- Takes up the backlash in a gauge's gears, 1.5° at the pointer's shaft, by always turning that shaft back towards zero.
- Torque: about 0.07 N mm at zero, and no more than 0.2 N mm at 660 kPa, so that it hardly loads the measuring tube.
- Motion: the shaft turns 270° clockwise for full scale, and 294° from its rest at 660 kPa.
- Inner end: on a collet 5.5 mm across and 1.7 mm long, turning with the shaft.
- Outer end: in a fixed 4 mm pillar 11 mm from the shaft's axis. Its 1 mm cross hole runs 8.0 mm from that axis, level with the collet's middle. A taper pin wedges the end there.
- Room: 2 mm between the gear's face and the front plate; a post stands 8.5 mm from the axis.
- -40 to +60 °C, ten years, possibly in glycerine.
- 10,000 a year.

The spring must be weak and still have torque in hand at zero, so it is long and thin: 301 spring steel wire, 0.1 x 0.4 mm, coiled in eight turns. About 274 mm of it works.

It is pinned half a turn wound up. At zero it then gives 193,000 x 0.4 x 0.1³/12 x 3.14/274 = 0.07 N mm. The coils run outward counterclockwise, so the shaft's clockwise turn winds them tighter and the torque never reverses. At 660 kPa the total wind is 474°, which gives 0.19 N mm and a bending stress of 193,000 x 0.05 x 8.27/274 = 291 MPa, low for spring steel. Wire of 0.15 mm would be 3.4 times as stiff and break the torque limit.

The coils are 0.6 mm apart, leaving 0.5 mm gaps so that they don't touch as fitted. The outermost reaches 7.65 mm, 0.85 mm short of the post.

The inner end laps the collet by 60° for two weld spots. The outer end runs straight through the pillar's hole and 0.5 mm beyond.

The model, in OpenSCAD:

```openscad
// Hairspring.

$fn = 180;

STUD_D = 4;
PILLARS = [-11, 13];
COLLET_D = 5.5;
HAIR_T = 0.1;
HAIR_W = 0.4;
HAIR_PITCH = 0.6;
HAIR_TURNS = 8;
HAIR_LAP = 60;
WEDGE_HOLE = 1;
HAIR_R = (COLLET_D + HAIR_T) / 2;
HAIR_COILS = [for (i = [0 : 2 * HAIR_TURNS - 1]) HAIR_R + (i + 1) * HAIR_PITCH / 2];
HAIR_SEAT = sqrt(pow(WEDGE_HOLE, 2) - pow(HAIR_W, 2)) / 2;
HAIR_LINE = HAIR_R + HAIR_TURNS * HAIR_PITCH + HAIR_SEAT - HAIR_T / 2;
HAIR_TAIL = sqrt(pow(PILLARS[0], 2) - pow(HAIR_LINE, 2)) + STUD_D / 2 + 0.5;

function polar(r, a) = r * [cos(a), sin(a)];

// Half coils turn alternately about a shifted centre and the origin
function coil_centre(i) = i % 2 == 0 ? polar(-HAIR_PITCH / 2, HAIR_LAP) : [0, 0];

// One edge of the strip, from the collet to the end of the tail
function hair_edge(side) =
    let (
        step = 360 / $fn,
        lap_steps = ceil(HAIR_LAP / step),
        coil_steps = ceil(180 / step),
        last = len(HAIR_COILS) - 1
    )
    concat(
        [for (k = [0 : lap_steps]) polar(HAIR_R + side, HAIR_LAP * k / lap_steps)],
        [for (i = [0 : last], k = [1 : coil_steps])
            coil_centre(i)
            + polar(HAIR_COILS[i] + side, HAIR_LAP + 180 * (i + k / coil_steps))],
        [polar(HAIR_COILS[last] + side, HAIR_LAP) + polar(HAIR_TAIL, HAIR_LAP + 90)]
    );

module spring() {
    inner = hair_edge(-HAIR_T / 2);
    outer = hair_edge(HAIR_T / 2);
    linear_extrude(height = HAIR_W, center = true)
        polygon(concat(outer, [for (i = [len(inner) - 1 : -1 : 0]) inner[i]]));
}

spring();
```
